The 1.15 m mast of a measuring trolley folds down about a hinge at its lower end. This part joins the mast to its two hinge pins.

- Mast: box tube 50 x 60 mm with 4 mm walls and square inner corners. Its lower end is the datum. Four M6 screws enter through the two faces that are 50 mm apart, on their centre lines, 10 and 32 mm up.
- Hinge axis: 26 mm up, parallel to the 60 mm side. The pins are 16 mm shoulder screws with M12 threads 18 mm long, put in from outside.
- The pins' bushes leave 166 mm between their flanges. Side play should be about 1 mm in all.
- Each pin carries up to 550 N, acting 97.5 mm from the mast's centre line.
- Rain that gets into the mast must run out.
- One per trolley, 12 trolleys a year.

The pins lie far outside the mast, and that is worth keeping: the wider the hinge, the less its play lets the mast sway. So the part spans 164.8 mm, which leaves 0.6 mm at each flange.

It is shaped like a W: a 12 mm base, a cheek at each end for the pins, and a plug in the middle for the mast. The plug is 41.7 x 51.7 mm, 0.3 mm under the tube's bore. It is 42 mm high, so that two rows of screws hold the mast straight. The cheeks are 22 mm thick, to take the full 18 mm of M12 thread.

The base bends most beside the plug: 550 x 71.6 = 39 N m on 56 x 12 mm is 29 MPa. A 22 mm bore right through the plug drains the mast.

I mill it from one block of 6061. The two pin threads must share an axis square to the mast, and a single setting gives that without welding distortion.

CAD program (build123d, mm):

```python
"""Mast foot. The mast's end stands on z = 0, between the two pivot cheeks."""

from build123d import *

PZ = (0, 0, 1)
DOWN = (Align.CENTER, Align.CENTER, Align.MAX)
SIDES = (-1, 1)
SHOULDER = {6: (5, 9.5, 3.8, 2.4, 10, 4.5, 3), 8: (6, 11, 4.58, 2.6, 13, 5.5, 4),
            16: (12, 18, 9.57, 4, 24, 11, 8)}  # ISO 7379: thread and its length, neck and its length, head and its height, key
TUBE_W = 25
TOWER = 50
FRAME_Y = 110
TRUSS_Y = FRAME_Y - TUBE_W / 2
MAST_D = TOWER
MAST_W = 60
MAST_WALL = 4
MAST_BOTTOM = 284
PIVOT_Z = 310
PIVOT_D = 16
SLEEVE_L = 27
PLUG_D, PLUG_W, PLUG_R, PLUG_LEAD = MAST_D - 2 * MAST_WALL - 0.3, MAST_W - 2 * MAST_WALL - 0.3, 3, 1
FOOT_Y = TRUSS_Y - SLEEVE_L / 2 - 1.6  # 0.6 from the bush's flange
FOOT_D, FOOT_T, FOOT_H, CHEEK_T, FOOT_BORE = 56, 12, 42, 22, 22
FOOT_SCREWS_Z = (294, 316)


def facing(point, out, x_dir=None):
    return Plane(point, x_dir=x_dir, z_dir=out).location


def drill(out, points, d, depth):
    """Holes that enter at points, in a face that looks along out."""
    with Locations(*[facing(p, out) for p in points]):
        Cylinder(d / 2, depth, align=DOWN, mode=Mode.SUBTRACT)


thread, length = SHOULDER[PIVOT_D][:2]
with BuildPart() as foot:
    with BuildSketch():
        RectangleRounded(FOOT_D, 2 * FOOT_Y, 4)
    extrude(amount=-FOOT_T)
    with BuildSketch():
        RectangleRounded(FOOT_D, 2 * FOOT_Y, 4)
        Rectangle(FOOT_D, 2 * (FOOT_Y - CHEEK_T), mode=Mode.SUBTRACT)
        RectangleRounded(PLUG_D, PLUG_W, PLUG_R)
    extrude(amount=FOOT_H)
    chamfer(foot.edges().group_by(Axis.Z)[-1], PLUG_LEAD)
    drill(PZ, [(0, 0, FOOT_H)], FOOT_BORE, FOOT_H + FOOT_T)  # drains the mast
    for s in SIDES:
        drill((0, s, 0), [(0, s * FOOT_Y, PIVOT_Z - MAST_BOTTOM)], thread, CHEEK_T)
        drill((s, 0, 0), [(s * PLUG_D / 2, 0, z - MAST_BOTTOM) for z in FOOT_SCREWS_Z], 6, PLUG_D / 2)

result = foot.part
```
